Design the fin that fills the middle of a server heat sink, 27 side by side. Fan air runs along them at about 5 m/s, and each sheds about 4 W. Lengths count from the fin's middle, heights from the base's top face.

The base is flat, nickel plated, takes soft solder and is 108 mm long. The baffle above leaves 22.4 mm. Air must not escape upward between fins.

At both sides of the group, shorter fins continue the row at 1.96 mm pitch and 21 mm height. They interlock with yours at 13.5 and 35.5 mm either side of the middle, top and bottom. There each fin offers its neighbour a tooth 1.2 mm wide, in a notch 2.8 mm wide and 0.9 mm deep. The row must hold together by itself until it is soldered. That makes 2.7 million fins a year.

At 2.7 million a year this is work for a progressive die, so the fin is one folded strip of aluminium 1050, 0.3 mm thick, nickel plated for the solder. At 60 W/m²K that thickness keeps a 21 mm fin about 80% effective.

The section is a channel. The foot gives the solder its area and the roof closes the gap to the next fin. Both reach 1.96 mm from the web's outer face, so they set the pitch and leave 1.66 mm for air. The folds have an inner radius of one thickness.

At each of the four locks, foot and roof carry a tongue with a window that drops over the next fin's tooth with 0.05 mm of play. The flanges stay partly open while the tongues pass over, and are then pressed square.

The fin is 107 mm long, 0.5 mm short of the base at each end. One upper corner is rounded and the other slopes off over 6 mm.

The model, in CadQuery:

```python
"""Long fin."""

import cadquery as cq

FIN_T, FIN_H, FIN_PITCH, FIN_CORNER = 0.3, 21, 1.96, 2
BEND_R, FLANGE_CORNER = 0.3, 0.8
FOLD = BEND_R + FIN_T
LONG_L = 107
SLOPE_L = 6
SLOPE_H = 7.5
SHORT_Y = 24.5
SHORT_LOCKS = [-11, 11]
LONG_LOCKS = [bank + y for bank in (-SHORT_Y, SHORT_Y) for y in SHORT_LOCKS]
TOOTH_W, NOTCH_W, NOTCH_L, TONGUE_L, TONGUE_TIP_W, LOCK_PLAY = 1.2, 2.8, 0.9, 1.5, 0.6, 0.05
NICK_R = 0.5
EDGE_NICKS, EDGE_NICK_DEPTH = (9, 16), 0.2  # heights in a long fin's front edge


def web(length, locks):
    """The upright part of a fin between its folds, with a tooth above and below at each lock."""
    end, top = length / 2, FIN_H - FOLD
    nicks = (
        cq.Workplane("YZ")
        .pushPoints([(EDGE_NICK_DEPTH - NICK_R - end, z) for z in EDGE_NICKS])
        .circle(NICK_R)
        .extrude(FIN_T)
    )
    teeth = (
        cq.Workplane("YZ")
        .pushPoints([(y, FIN_H / 2) for y in locks])
        .rect(TOOTH_W, FIN_H)
        .extrude(FIN_T)
    )
    return (
        cq.Workplane("YZ")
        .polyline([(-end, FOLD), (end, FOLD), (end, top - SLOPE_H), (end - SLOPE_L, top), (-end, top)])
        .close()
        .extrude(FIN_T)
        .edges("|X").edges("<Y").edges(">Z")
        .fillet(FIN_CORNER)
        .cut(nicks)
        .union(teeth)
    )


def flange(start, end, locks, z):
    """A fin's foot or roof, from the outer face of the web."""

    def blocks(x, size_x, size_y):
        return (
            cq.Workplane("XY", origin=(0, 0, z))
            .pushPoints([(x, y) for y in locks])
            .box(size_x, size_y, FOLD, centered=(False, True, False))
        )

    return (
        cq.Workplane("XY", origin=(0, (start + end) / 2, z))
        .box(FIN_PITCH, end - start, FOLD, centered=(False, True, False))
        .edges("|Z").edges(">X")
        .fillet(FLANGE_CORNER)
        .union(blocks(FIN_PITCH, NOTCH_L - LOCK_PLAY, NOTCH_W - 2 * LOCK_PLAY))
        .union(blocks(FIN_PITCH, TONGUE_L, TONGUE_TIP_W))
        .cut(blocks(0, NOTCH_L, NOTCH_W))
        .cut(blocks(0, FIN_PITCH + FIN_T + LOCK_PLAY, TOOTH_W + 2 * LOCK_PLAY))
    )


def fin(length, locks):
    """A channel: the foot is soldered down, and the roof closes the gap to the next fin."""
    foot = flange(-length / 2, length / 2, locks, 0)
    roof = flange(-length / 2 + FIN_CORNER, length / 2 - SLOPE_L, locks, FIN_H - FOLD)

    # the channel's section rounds both folds
    middle = (FIN_H / 2, 0, FIN_H / 2)
    inside = (
        cq.Workplane("XY", origin=middle)
        .box(FIN_H - 2 * FIN_T, 2 * length, FIN_H - 2 * FIN_T)
        .edges("|Y")
        .fillet(BEND_R)
    )
    channel = (
        cq.Workplane("XY", origin=middle)
        .box(FIN_H, 2 * length, FIN_H)
        .edges("|Y")
        .fillet(FOLD)
        .cut(inside)
    )
    return foot.union(roof).intersect(channel).union(web(length, locks))


result = fin(LONG_L, LONG_LOCKS)
```
